A drone's battery box has a roof and a floor 65 mm apart, held by corner posts, and would lean over fore and aft without this wall, which stands on each side between a front and a rear post. From the midpoint between those posts, whose centres are 106 mm apart and which are hexagons, 6.4 mm from corner to corner along the wall, the 2 mm roof and the 3 mm floor each have two slots for it, 31 mm to either side and 2 mm inboard of the posts' centres, 2.2 mm wide and 14.6 mm long between their round ends. Hard knocks put 38 N fore and aft on one wall, and a 20 mm strap loops round the rear post at half height; six walls a year.

The wall works in shear in its own plane, so a thin flat sheet does the job: 2 mm phenolic laminate, routed. It is 99 mm long and 65 mm high. Its outer face lies 1 mm inboard of the posts' corners, where a post is only 5.2 mm long, which leaves (106 − 5.2 − 99) / 2 = 0.9 mm to each post.

Two tabs above and two below carry the shear. Each is 14.4 mm long and has 0.8 mm lead-ins, so that four tabs find their slots together. That leaves 1.2 mm of straight flank, which bears 19 / (2 × 1.2) = 8 MPa on average, little for this laminate, though the slot's round end presses on its edges first. A round cutter can't leave a sharp corner at a tab's root, so a 1.6 mm radius relief on each side lets the wall seat fully.

Four windows of 26 x 16 mm, staggered round the middle, save weight and leave diagonal paths between the tabs. A notch 23 mm high and 2 mm deep in the rear end makes room for the strap's loop and holds it at half height.

The model, in FreeCAD:

```python
"""Side wall. Lies flat; the notch in its end keeps the strap's eye half way up the post."""

import FreeCAD as App
import Part
from FreeCAD import Vector

PLATE = 2
CARRIER_HEIGHT = 65
SIDE_WALL = 99
SIDE_TABS = 62
TAB = 14.4
TAB_RELIEF = 1.6
TAB_LEAD_IN = 0.8
WALL_WINDOW, WALL_ROWS, WALL_STEP = (26, 16), 20, 31
STRAP = (20, 1.5)
STRAP_NOTCH = 2
QUADRANTS = ((1, 1), (-1, 1), (-1, -1), (1, -1))  # rear upper, front upper, front lower, rear lower


def wall_tabs(places):
    """Tabs (x, side) on a wall's upper or lower edge: each with a lead-in, and a round relief beside its root for the cutter."""
    outline = [
        Vector(-TAB / 2, 0, 0),
        Vector(TAB / 2, 0, 0),
        Vector(TAB / 2, PLATE - TAB_LEAD_IN, 0),
        Vector(TAB / 2 - TAB_LEAD_IN, PLATE, 0),
        Vector(-TAB / 2 + TAB_LEAD_IN, PLATE, 0),
        Vector(-TAB / 2, PLATE - TAB_LEAD_IN, 0),
    ]
    tab = Part.Face(Part.makePolygon(outline + outline[:1])).extrude(Vector(0, 0, PLATE))
    tabs, reliefs = [], []
    for x, side in places:
        root = Vector(x, side * CARRIER_HEIGHT / 2, 0)
        turn = 0 if side > 0 else 180
        tabs.append(tab.rotated(Vector(0, 0, 0), Vector(0, 0, 1), turn).translated(root))
        for end in (-1, 1):
            centre = root + Vector(end * (TAB / 2 + TAB_RELIEF), 0, 0)
            reliefs.append(Part.makeCylinder(TAB_RELIEF, PLATE, centre))
    return tabs, reliefs


def rounded_block(length, width, radius, x, y):
    """Plate-thick block centred on (x, y), with its upright edges rounded."""
    block = Part.makeBox(length, width, PLATE, Vector(x - length / 2, y - width / 2, 0))
    upright = [e for e in block.Edges if e.BoundBox.ZLength > PLATE / 2]
    return block.makeFillet(radius, upright)


tabs, reliefs = wall_tabs([(sx * SIDE_TABS / 2, sy) for sx, sy in QUADRANTS])
windows = [
    rounded_block(*WALL_WINDOW, 2, column * WALL_STEP, row * WALL_ROWS)
    for column in (-1, 0, 1)
    for row in (-1, 0, 1)
    if (column + row) % 2
]
notch = rounded_block(2 * STRAP_NOTCH, STRAP[0] + 3, 1.5, SIDE_WALL / 2, 0)

wall = Part.makeBox(SIDE_WALL, CARRIER_HEIGHT, PLATE, Vector(-SIDE_WALL / 2, -CARRIER_HEIGHT / 2, 0))
wall = wall.cut(reliefs + windows + [notch])
wall = wall.fuse(tabs).removeSplitter()

result = wall
Part.show(result)
```
